Hydraulic hoses run along flat aluminium plates on an underwater saw and must not sag into moving parts. One clamp should hold up to five of them side by side, in this order: 14, 20, 20, 14 and 14 mm outside diameter. It is held to the plate by two M6 screws, 40 mm long, 122 mm apart and centred on the row. The screws have washers 1.6 mm thick, and the plate's M6 threads are 10 mm deep.

The hoses carry pulsing oil at 138 bar, so they swell and move a little; they mustn't be pinched or chafed. A clamp may also be used with some of its places empty. Everything is in sea water, and the plates are coated. We fit 72 of these a year.

A comb does this in one piece: a bar with a U-shaped slot for each hose, and the plate closes the slots. Each slot is 1 mm wider and deeper than its hose: 15 mm for the small hoses and 21 mm for the large ones. A slot of the hose's own size would leave no room for a hose that swells or is made a little thick, and would pinch it. The slots' edges on both faces are rounded to a radius of 1 mm, as sharp ones would chafe a moving hose.

The slots lie at -42, -20, 5, 26 and 44 mm from the middle, with webs of 3 to 4 mm between them. They all fit between the screws. The bar is 140 mm long and 30 mm high, which leaves 9 mm over the large slots. With the washer, a 40 mm screw then enters the plate by 8.4 mm. At 20 mm wide, the bar spreads its hold along the hose.

I choose acetal because it is smooth against moving hoses, takes up little water and can't corrode or harm the plate's coating. The profile is milled from 20 mm sheet, so no mould is needed for 72 a year. A corner-rounding cutter then runs round the slots on both faces. It mustn't be cut by laser: acetal this thick melts and burns, and gives off formaldehyde. The two 6.6 mm screw holes are drilled through the height.

The model, in build123d:

```python
"""Hose clamp, drawn on its side: the plate is at y = 0, the height runs along y and the hoses along z."""

import math
from build123d import *

SIDES = (1, -1)
UP = (0, 0, 1)
BACK = (0, 1, 0)
CLEAR = {6: 6.6, 8: 9, 10: 11, 12: 13.5, 16: 17.5}
BIG_HOSE, SMALL_HOSE = 20, 14
COMB, COMB_SCREW = (140, 30, 20), 61
COMB_SLOTS = [(-42, SMALL_HOSE), (-20, BIG_HOSE), (5, BIG_HOSE), (26, SMALL_HOSE), (44, SMALL_HOSE)]
SLOT_PLAY, SLOT_EDGE_R = 1, 1  # room for a hose to swell, in width and depth; round edges, so that it doesn't chafe


def facing(point, way, across=None):
    """A place whose z axis points along way."""
    return Plane(point, x_dir=across, z_dir=way).location


def corner(before, at, after):
    """Where the radius of a corner (x, y, r) starts, its middle and its end."""
    a, b, c = (Vector(*p[:2]) for p in (before, at, after))
    if len(at) < 3:
        return b, None, b
    u, v = (a - b).normalized(), (c - b).normalized()
    half = math.acos(u.dot(v)) / 2
    return b + u * at[2] / math.tan(half), b + (u + v).normalized() * at[2] * (1 / math.sin(half) - 1), b + v * at[2] / math.tan(half)


def joined(arcs):
    """The face inside arcs (start, middle, end) and the lines between them."""
    with BuildSketch() as flat:
        with BuildLine():
            for (start, middle, end), following in zip(arcs, arcs[1:] + arcs[:1]):
                if middle is not None:
                    ThreePointArc(start, middle, end)
                if (following[0] - end).length > 0.001:
                    Line(end, following[0])
        make_face()
    return flat.sketch


def outline(corners):
    """A polygon; a third number rounds that corner."""
    return joined([corner(corners[k - 1], at, corners[(k + 1) % len(corners)]) for k, at in enumerate(corners)])


length, h, t = COMB
slots = [p for x, hose in COMB_SLOTS for d in [hose + SLOT_PLAY] for p in ((x - d / 2, 0), (x - d / 2, d, d / 2), (x + d / 2, d, d / 2), (x + d / 2, 0))]
with BuildPart() as comb:
    extrude(outline([(-length / 2, 0), *slots, (length / 2, 0), (length / 2, h, 2), (-length / 2, h, 2)]), t, dir=UP)
    levels = comb.edges().group_by(Axis.Z)
    slot_edges = (levels[0] + levels[-1]).filter_by_position(Axis.X, -COMB_SCREW, COMB_SCREW).filter_by_position(Axis.Y, 1, h - 1)
    fillet(slot_edges, SLOT_EDGE_R)
    with Locations(*[facing((s * COMB_SCREW, h, t / 2), BACK) for s in SIDES]):
        Hole(CLEAR[6] / 2)

result = comb.part
```
